Stones and kerbs can strike the steering rod of a toy truck from the front. A bright guard is to stand ahead of it, on the front axle's case.

Datum: the axle line at the truck's middle; x forward, y left, z up.

- The case has a ledge 1.5 mm thick with its top at z -9.5. It ends at x 21.8 and runs from y -20.5 to 22.4. A round of 11.7 mm radius about (8, -9.5) stands 0.2 mm above its top.
- The ledge has holes of 2.2 mm at (17.8, 3.5) and (17.8, 19), reached from below, for 2 x 6 mm tapping screws, and a peg of 2.1 mm, 1.4 mm high, at (19.5, -17.5). The case's wall stands at x 13.7.
- The rod is 3.4 mm wide at x 19, with its underside at z -4.2. It moves 7 mm sideways and 1.4 mm back.
- Over the ledge's width, the guard must cover the rod up to the axle's height, and let the truck ride up over what it meets.
- A blow is up to 20 N.

60,000 a year. It should look like metal and hide scratches.

To ride over a stone the guard has to slope, so its front rises from the ledge's edge to x 30.5 at the axle's height, at about 54 degrees. That leaves more than 5 mm ahead of the rod.

It is an ABS moulding, painted silver. Nine upright ribs, 1.2 mm wide, stand out from the slope. They take the scratches and stiffen it.

A flange 2 mm thick lies on the ledge. With 20 N at the top edge, 8.5 mm above the flange's middle, the bending is 170 N mm. A stone strikes at one spot, and only the two screws hold the flange down, so the nearer one may take nearly all of it. The outer boss is only 3.4 mm from the strip's end, so some 10 mm of flange carries the blow there. That gives 26 MPa, and ABS yields at about 40. A flange of 1.4 mm would see 54 MPa there, and give way. The slope's foot also stands just ahead of the ledge's edge, which backs it up in a hard blow.

A plain flange would run 0.2 mm into the round on the ledge, and couldn't lie flat. So its underside is relieved by 0.4 mm within 12 mm of (8, -9.5), which clears the round by 0.2 mm. The relief leaves 1.6 mm of flange, and stays clear of both bosses.

Two bosses take tapping screws from below, and a third hole drops over the peg and keeps the strip square. The bosses lie under the rod, so they stop at z -4.7, which leaves it 0.5 mm.

CAD program (build123d, mm):

```python
"""Nose strip."""

import math
from functools import cache
from build123d import *

WALL = 1.5
DRAFT = 1
PILOT = 1.6
CLEAR = 2.2
BOSS = 4.4
FRONT_BOX = (-26.6, 13.2, -28, 26.4)
LEDGE, LEDGE_Z = (11.5, 21.8, -20.5, 22.4), -11
STRIP_SCREWS, STRIP_PEG, STRIP_TIP, STRIP_RIBS = [(17.8, 3.5), (17.8, 19)], (19.5, -17.5), (30.5, 0), (-14, -11, -6, -3.5, 0.5, 4.5, 7.5, 12.5, 15.5)
TIE_Z = (-4.2, -1.2)
DIAL, DIAL_R = (8, -9.5), 11.7  # the round that stands 0.2 above the ledge
STRIP_FLANGE, STRIP_RELIEF = 2, 0.4  # thickness, and the depth of the room for the round


def rect(x0, x1, y0, y1, r=0):
    with BuildSketch() as sketch:
        with Locations(((x0 + x1) / 2, (y0 + y1) / 2)):
            Rectangle(abs(x1 - x0), abs(y1 - y0))
        if r:
            fillet(sketch.vertices(), r)
    return sketch.sketch


def outline(points, r=0):
    """A polygon whose corners are rounded by r, or each by its own third number."""
    corners = [tuple(p[:2]) for p in points]
    turn = sum(a[0] * b[1] - a[1] * b[0] for a, b in zip(corners, corners[1:] + corners[:1]))
    with BuildSketch() as sketch:
        Polygon(*(corners if turn > 0 else corners[::-1]), align=None)
        for p in points:
            if radius := p[2] if len(p) > 2 else r:
                fillet(sketch.vertices().sort_by_distance((*p[:2], 0))[0], radius)
    return sketch.sketch


def drafted(sketch, z0, z1, draft=DRAFT, edge=0, plane=Plane.XY):
    """The sketch at z0, extruded to z1 with its sides leaning in, and its far edges rounded."""
    way = math.copysign(1, z1 - z0)
    solid = Solid.extrude(sketch.face().moved(Location((0, 0, z0))), (0, 0, z1 - z0))
    if draft:
        solid = solid.draft([f for f in solid.faces() if abs(f.normal_at().Z) < 0.5], Plane((0, 0, z0), z_dir=(0, 0, way)), draft)
    if edge:
        solid = solid.fillet(edge, solid.edges().group_by(Axis.Z)[-1 if way > 0 else 0])
    return solid.moved(plane.location)


def pegs(points, d, z0, z1, draft=DRAFT, plane=Plane.XY):
    """Round pegs, d across at z0 and drafted toward z1."""
    h, places = abs(z1 - z0), [Plane((*p[:2], z0), z_dir=(0, 0, z1 - z0)) for p in points]
    tip = d / 2 - h * math.tan(math.radians(draft))
    return [(Solid.make_cone(d / 2, tip, h, at) if draft else Solid.make_cylinder(d / 2, h, at)).moved(plane.location) for at in places]


def boss(points, d, z0, z1, draft=DRAFT, plane=Plane.XY):
    add(pegs(points, d, z0, z1, draft, plane))


def bore(points, d, z0, z1, draft=0, plane=Plane.XY):
    add(pegs(points, d, z0, z1, draft, plane), mode=Mode.SUBTRACT)


def pilots(points, z0, z1, plane=Plane.XY):
    """Cored holes for the tapping screws, open at z0."""
    bore(points, PILOT + 0.05, z0, z1, 0.6, plane)


def across(sketch, y0, y1):
    """A sketch in x and z, extruded from y0 to y1."""
    return drafted(sketch, -y0, -y1, 0, plane=Plane.XZ)


@cache
def make_nose_strip():
    """The bright ribbed guard ahead of the tie rod."""
    x, floor, (y0, y1) = LEDGE[1] + 0.2, LEDGE_Z + WALL, LEDGE[2:]
    slope = [(x, LEDGE_Z), (x + 1.2, LEDGE_Z), (STRIP_TIP[0], STRIP_TIP[1] - 1), STRIP_TIP, (STRIP_TIP[0] - 1.2, STRIP_TIP[1]), (x + 1.3, floor + STRIP_FLANGE)]
    with BuildPart() as strip:
        add(across(outline([*slope, (FRONT_BOX[1] + 1.6, floor + STRIP_FLANGE), (FRONT_BOX[1] + 1.6, floor), (x, floor)]), y0, y1))
        rib = outline([(x + 0.6, LEDGE_Z), (x + 1.9, LEDGE_Z), (STRIP_TIP[0] + 0.7, STRIP_TIP[1] - 1), (STRIP_TIP[0] - 0.6, STRIP_TIP[1] - 1)])
        add([across(rib, y - 1, y + 1) & drafted(rect(x, x + 12, y - 0.6, y + 0.6), STRIP_TIP[1], LEDGE_Z - 1, 0.6) for y in STRIP_RIBS])
        boss(STRIP_SCREWS, BOSS, floor, TIE_Z[0] - 0.5)
        pilots(STRIP_SCREWS, floor, TIE_Z[0])
        bore([STRIP_PEG], CLEAR, floor, floor + STRIP_FLANGE + 0.1)
        bore([DIAL], 2 * DIAL_R + 0.6, floor, floor + STRIP_RELIEF)  # lets the flange lie flat
    return strip.part


result = make_nose_strip()
```
